The hinged lid of an outdoor socket must close watertight, to IP68 from outside, over a plastic collar. The seal sits in a groove in the lid, 4.2 mm wide and 3 mm deep, that follows an oval of 40.8 x 33.8 mm on its centre line with corner radii of 13.4 mm. When shut, the collar's rim, a rounded bead 0.8 mm wide on the same centre line, stands 3.5 mm from the groove's floor. A small plastic hook holds the lid, so the seal may push back with only a few newtons over its whole length. It sees sun, sea air and up to 70 °C, has to stay in the groove without glue, and should peel out for replacement. Plan for 20,000 a year.

A solid ring squeezed all round would push too hard for a small hook, so the seal is a thin lip on a thick foot. Silicone of 50 Shore A stays soft in sun and at 70 °C, and compression moulding gives the closed oval in one piece.

The foot is 4.7 mm wide in a 4.2 mm groove, so it holds by its own squeeze. It is 2.2 mm deep, with chamfered edges to start it in.

The lip reaches 4.5 mm from the groove's floor. The collar stops at 3.5 mm, so it bends the lip by 1.0 mm, 22% of the height. The lip thins from 1.2 mm at the root to 0.7 mm at the tip and flares outward. The collar's bead meets its inner face, so water from outside presses it tighter onto the rim.

CAD program (CadQuery, mm):

```python
"""Lid seal. A chamfered foot that is squeezed into the lid's groove, and a flared lip that water presses onto the collar"""

import cadquery as cq

OVAL = (14, 7)
COLLAR_R = 13.4
SEAL_W, SEAL_H, SEAL_FOOT = 4.7, 4.5, 2.2
SEAL_LIP = [(12.8, 14.3), (11.6, 13.6)]  # outer and inner radii at its root and its tip


def oval(radius):
    return (
        cq.Sketch()
        .rect(OVAL[0] + 2 * radius, OVAL[1] + 2 * radius)
        .vertices()
        .fillet(radius)
        .reset()
    )


def flare(root, tip):
    return (
        cq.Workplane("XY")
        .placeSketch(
            oval(root).moved(cq.Location(cq.Vector(0, 0, -SEAL_FOOT))),
            oval(tip).moved(cq.Location(cq.Vector(0, 0, -SEAL_H))),
        )
        .loft()
    )


outer, inner = SEAL_LIP
lip = flare(*outer).cut(flare(*inner))

foot = (
    cq.Workplane("XY")
    .placeSketch(oval(COLLAR_R + SEAL_W / 2))
    .extrude(-SEAL_FOOT)
    .cut(
        cq.Workplane("XY")
        .placeSketch(oval(COLLAR_R - SEAL_W / 2))
        .extrude(-SEAL_FOOT)
    )
)

seal = lip.union(foot).faces(">Z").edges().chamfer(0.3)

result = seal
```
